Each tooth of a motor's stator needs an end piece that keeps the winding off the steel and in shape. There are twelve teeth with two ends each, in 10,000 motors a year: 240,000 pieces.

Datum: the stack's end face, z = 0, outward positive; x runs from the motor's axis along the tooth. The tooth is 12 mm wide and reaches the yoke at x = 52. The coil, of 1 mm wire, lies from x = 36.5 to 51.4, and should stand 5.2 mm high at its inner end and 9.2 at its outer. Slot liners beside the tooth stand 2 mm out of the stack and need backing. A 2 mm hole in the yoke at x = 56 is free for locating.

At one end of the stack, a ring-shaped circuit board rests at z = 10 on the pieces. The stator's bore is at x = 33.75. Neighbouring teeth stand 30° apart, and the winding needle passes between them. It is potted later and lies against a winding that runs hotter than the 90 °C housing.

240,000 small pieces a year with thin walls mean injection moulding. PBT-GF30 V0 insulates, stays stiff when hot and resists burning. The face on the tooth is flat, so the mould parts there.

A bridge 12 mm wide and 3 mm high covers the tooth end. It backs the liners, which stand 2 mm out, and its 1 mm rounded edges spare the wire. Two cheeks 1.4 mm thick hold the coil. The inner one is 6.5 mm high, above the 5.2 mm coil, and only as wide as the tooth, so the needle gets by. The outer one is 24 mm wide, which leaves nearly 4 mm to its neighbour. Its height of 10 mm clears the coil and carries the board.

A foot reaches out over the yoke with a peg of 1.9 mm in the 2 mm hole. It keeps the piece from shifting until the wire ties it down.

CAD program (CadQuery, mm):

```python
"""Insulator."""

import cadquery as cq

MOULD_DRAFT = 1
TOOTH_W = 12
SLOT_BOTTOM = 52
PEG_X, PEG_D, PEG_L = 56, 2, 2
LINER_OUT = 2
COIL_FROM = 36.5
BRIDGE_R, CHEEK_T, INNER_CHEEK, OUTER_CHEEK = 1, 1.4, (TOOTH_W, 6.5), (24, 10)  # cheeks: width, height
BRIDGE_H = LINER_OUT + BRIDGE_R


def make_insulator():
    inner, outer = COIL_FROM - 0.1 - CHEEK_T / 2, SLOT_BOTTOM + 0.1 + CHEEK_T / 2
    bridge = cq.Sketch().trapezoid(TOOTH_W, BRIDGE_H, 90 - MOULD_DRAFT)
    insulator = (  # it backs the liners' ends, and the wire is wound over it
        cq.Workplane("YZ", origin=(inner, 0, BRIDGE_H / 2))
        .placeSketch(bridge)
        .extrude(outer - inner)
        .edges("|X and >Z")
        .fillet(BRIDGE_R)
    )
    for x, (width, height) in ((inner, INNER_CHEEK), (outer, OUTER_CHEEK)):
        cheek = cq.Workplane("XY", origin=(x, 0, 0)).rect(CHEEK_T, width).extrude(height, taper=MOULD_DRAFT)
        insulator = insulator.union(cheek)
    foot = (  # foot with the peg that goes into the yoke
        cq.Workplane("XY", origin=((outer + PEG_X + PEG_D) / 2, 0, 0))
        .rect(PEG_X + PEG_D - outer, 3 * PEG_D)
        .extrude(CHEEK_T, taper=MOULD_DRAFT)
    )
    peg = cq.Workplane("YX", origin=(PEG_X, 0, 0)).circle(PEG_D / 2 - 0.05).extrude(PEG_L, taper=3)
    return insulator.union(foot).union(peg)


result = make_insulator()
```
